Background: a robot's weapon motor hangs from a welded tube cradle, and one piece joins the two. Positions are from the motor's shaft axis and mounting face.

Requirements:
- Motor: 3.8 kg, 108 mm across, centre of mass 70 mm behind the mounting face. It has a 40 mm spigot, 3 mm high, and two M6 threads, 11.5 mm deep, at 38 mm above and below the shaft.
- Cradle: two horizontal 19.05 mm square bars, centred 35 mm above and below the shaft, with their rear faces 55 mm ahead of it. They are welded to this piece.
- A belt pulley, 86 mm across, turns on the shaft from 8 mm outside the mounting face. Nothing may touch it.
- Shock: 20 g fore and aft.
- The motor must come off for service.
- One a year.

In a ram the motor tries to swing on its mounting: 3.8 × 196 N × 0.073 m = 54 N m, measured to the plate's middle. The plate passes this to two bars that hold only 38 mm of its front edge, and only if the welds run over their full height. At 6.35 mm thick that strip has 256 mm³, so S235 sees about 212 MPa, just inside its 235 MPa yield. Plate of 4.76 mm would pass 350 MPa and bend.

The pulley starts 8 mm from the motor's face, which leaves 1.65 mm beyond the plate. Ordinary screw heads would foul it, so the two M6 holes are countersunk on that side.

A 40.2 mm bore locates the motor on its spigot. The outline is 100 mm tall, enough to cross both bars and leave 12 mm outside each screw axis. It ends 34 mm behind the shaft with 25 mm corner radii.

The blank is laser-cut, then drilled and countersunk.

CAD program (CadQuery, mm):

```python
"""Cradle plate."""

import cadquery as cq

CLEAR = {4: 4.5, 5: 5.5, 6: 6.6, 8: 9, 12: 13}
SINK = {6: 13.44, 8: 17.92}  # ISO 10642 heads
HEAVY_PLATE = 6.35
MOTOR_SPIGOT = 40
MOTOR_PCD = 76
WEAPON_MOTOR_X = 153.5
CRADLE_X = 218
CRADLE_TUBE = 19.05

reach, half = CRADLE_X - CRADLE_TUBE / 2 - WEAPON_MOTOR_X, MOTOR_PCD / 2 + 12

result = (
    cq.Workplane("XY", origin=(-34, 0, 0))
    .box(reach + 34, 2 * half, HEAVY_PLATE, centered=(False, True, False))
    .faces("<X")
    .edges("|Z")
    .fillet(25)
    .faces(">Z")
    .workplane(origin=(0, 0, HEAVY_PLATE))
    .hole(MOTOR_SPIGOT + 0.2)
    .pushPoints([(0, MOTOR_PCD / 2), (0, -MOTOR_PCD / 2)])
    .cskHole(CLEAR[6], SINK[6], 90)
)
```
